Turning a mower's height knob must raise or lower its cutter, 1.1 kg. This part joins the knob to a nut on the cutter. z = 0 is the top of the fixed collar it turns in.

- Collar: bore 20.4 mm, from z = −11 to 0. Rain must not pass; an O-ring 17 × 2 is available.
- Knob: rests at z = 1 on a thrust washer of 20.2 mm bore, with a socket up to z = 10 for a 10.5 mm round with flats 3.5 and 4.5 mm from the axis. One 3.5 mm screw from above bears at z = 12.5.
- Detent: a sprung ball holds the knob at each height, as so steep a thread can run back. Its pocket, 8 mm across at 30 mm radius, hangs down to z = −15.
- PA6 nut: six lugs 60° apart, five of them 44° long, at 23.3 mm radius in a bore of 25.3 mm radius; lead 40 mm, right-hand. The sixth is 33° long and 2 mm thicker, all of it on the upper side. The lugs' middle travels from z = −59 to −24. When it is at −44, the thick lug is at +x and the knob's flat at 4.5 mm is at +y.
- The nut's top face must be stopped at z = −18.
- The motor rises to z = −73.
- The knob may be turned with 3 N m.
- 60,000 a year.

Acetal runs on the PA6 nut without grease and takes up little water, so the drum keeps its size outdoors. The nut does swell, but its bore grows away from the drum, and its lugs have 1 mm of play along the axis.

The thread follows the nut: 40 mm lead, root at 23 mm radius, crest at 25. It covers z = −66 to −17, a little more than the lugs' travel. One of the six starts is left out. Only there does the thick lug enter, so the drum cannot be started in the wrong place and the dial always reads true.

Two mould halves form the thread, so nothing has to unscrew. That leaves gaps in it at the parting line, but as the lugs are spread round the nut, some always bear. The drum is hollow from below, for an even wall.

A flange of 27 mm radius has its underside at z = −18 and stops the nut. Above it, a 20 mm stem carries the O-ring's groove in the middle of the collar. It ends in the two unlike flats, with a pilot hole for the screw.

CAD program (CadQuery, mm):

```python
"""Height drum. A six-start thread, interrupted where its mould parts. One start is left out: only there does the nut's master lug enter, which times the scale.
Drawn in its place in the mower: z = 0 is the lawn, and the collar's top, the brief's z = 0, is at z = 205."""

import math
import cadquery as cq

CUT_HEIGHT = 40
CUT_RANGE = (25, 60)
LEAD, STARTS, THREAD_R, THREAD_DEEP, THREAD_Z = 40, 6, 23, 2, (139, 188)
NUT_Z = (115, 127)
DRUM_FLANGE = (27, NUT_Z[1] + CUT_RANGE[1], 2.2)  # radius, underside, thickness: the nut meets it at the highest cut
THREAD_PITCH, LUG_Z = LEAD / STARTS, sum(NUT_Z) / 2
STEM_D, STEM_FLATS, COLLAR_Z, THRUST_WASHER = 20, (3.5, 4.5), (194, 205), (28, 1)  # unlike flats: the knob goes on one way
HUB_Z = COLLAR_Z[1] + THRUST_WASHER[1]
KNOB_Z = (204, 215, 223)
PILOT = {2.2: 1.75, 2.9: 2.3, 3.5: 2.8, 3.9: 3.1}


def polar(r, degrees):
    return (r * math.cos(math.radians(degrees)), r * math.sin(math.radians(degrees)))


def lathe(profile):
    """A half section (r, z) revolved about z."""
    return cq.Workplane("XZ").placeSketch(profile).revolve(360, (0, 0), (0, 1))


def stem_key(z0, z1):
    """The end of the drum's stem."""
    flats = (
        cq.Workplane("XY", origin=(0, 0, z0))
        .center(0, (STEM_FLATS[1] - STEM_FLATS[0]) / 2)
        .rect(14, sum(STEM_FLATS))
        .extrude(z1 - z0)
    )
    return cq.Workplane("XY", origin=(0, 0, z0)).circle(10.5 / 2).extrude(z1 - z0).intersect(flats)


def helix(section, first, last, z, count=6):
    """A piece of right-hand thread: the section (r, z) carried from one angle to another."""
    angles = [first + (last - first) * k / count for k in range(count + 1)]
    wires = [
        cq.Wire.makePolygon([cq.Vector(*polar(r, a), z + dz + LEAD * a / 360) for r, dz in section], close=True)
        for a in angles
    ]
    return cq.Workplane(obj=cq.Solid.makeLoft(wires))


(z0, z1), top, crest = THREAD_Z, COLLAR_Z[0] - 0.3, THREAD_R + THREAD_DEEP
groove, stem, (rim, stop, thick) = sum(COLLAR_Z) / 2, STEM_D / 2, DRUM_FLANGE
tooth = [(THREAD_R - 0.5, -2.35), (crest, -0.95), (crest, 0.95), (THREAD_R - 0.5, 2.35)]

shoulder, root = (THREAD_R, top - 0.8), (THREAD_R - 2.9, top - 2.5)
outside = [
    (THREAD_R - 0.5, z0 - 1),
    (THREAD_R - 0.1, z0 - 0.5),
    shoulder,
    (stem + 2.5, top),
    (stem, top),
    (stem, groove - 1.4),
    (stem - 1.4, groove - 1.4),
    (stem - 1.4, groove + 1.4),
    (stem, groove + 1.4),
    (stem, HUB_Z - 0.5),
    (stem - 0.3, HUB_Z - 0.2),
    (0, HUB_Z - 0.2),
]
inside = [(0, HUB_Z - 4.2), (6.4, HUB_Z - 4.2), (6.7, top - 2.5), root, (THREAD_R - 2.1, z0 - 1)]
body = (
    cq.Sketch()
    .polygon(outside + inside + outside[:1])
    .vertices(cq.selectors.NearestToPointSelector(shoulder) + cq.selectors.NearestToPointSelector(root))
    .fillet(1)
)
flange = cq.Sketch().polygon(
    [
        (THREAD_R - 1, stop - 0.1),
        (rim, stop + 0.05),
        (rim, stop + thick),
        (THREAD_R - 1, stop + thick + 0.15),
        (THREAD_R - 1, stop - 0.1),
    ]
)
pilot = cq.Workplane("XY", origin=(0, 0, HUB_Z - 2.3)).circle(PILOT[3.5] / 2).extrude(KNOB_Z[1] - HUB_Z + 2.3)
drum = lathe(body).union(lathe(flange)).union(stem_key(HUB_Z - 1, KNOB_Z[1])).cut(pilot)

turn = helix(tooth, 15, 165, CUT_HEIGHT + LUG_Z + THREAD_PITCH / 2, 15)
bounds = cq.Workplane("XY", origin=(0, 15, z0)).rect(2 * (THREAD_R - 1.8), 30).extrude(z1 - z0)
for k in range(-6, 4):
    piece = turn.translate((0, 0, k * THREAD_PITCH)).intersect(bounds)
    if piece.val().Volume() > 40:
        for half in (0, 1):
            if (k - half * STARTS // 2) % STARTS:
                drum = drum.union(piece.rotate((0, 0, 0), (0, 0, 1), 180 * half))

result = drum
```
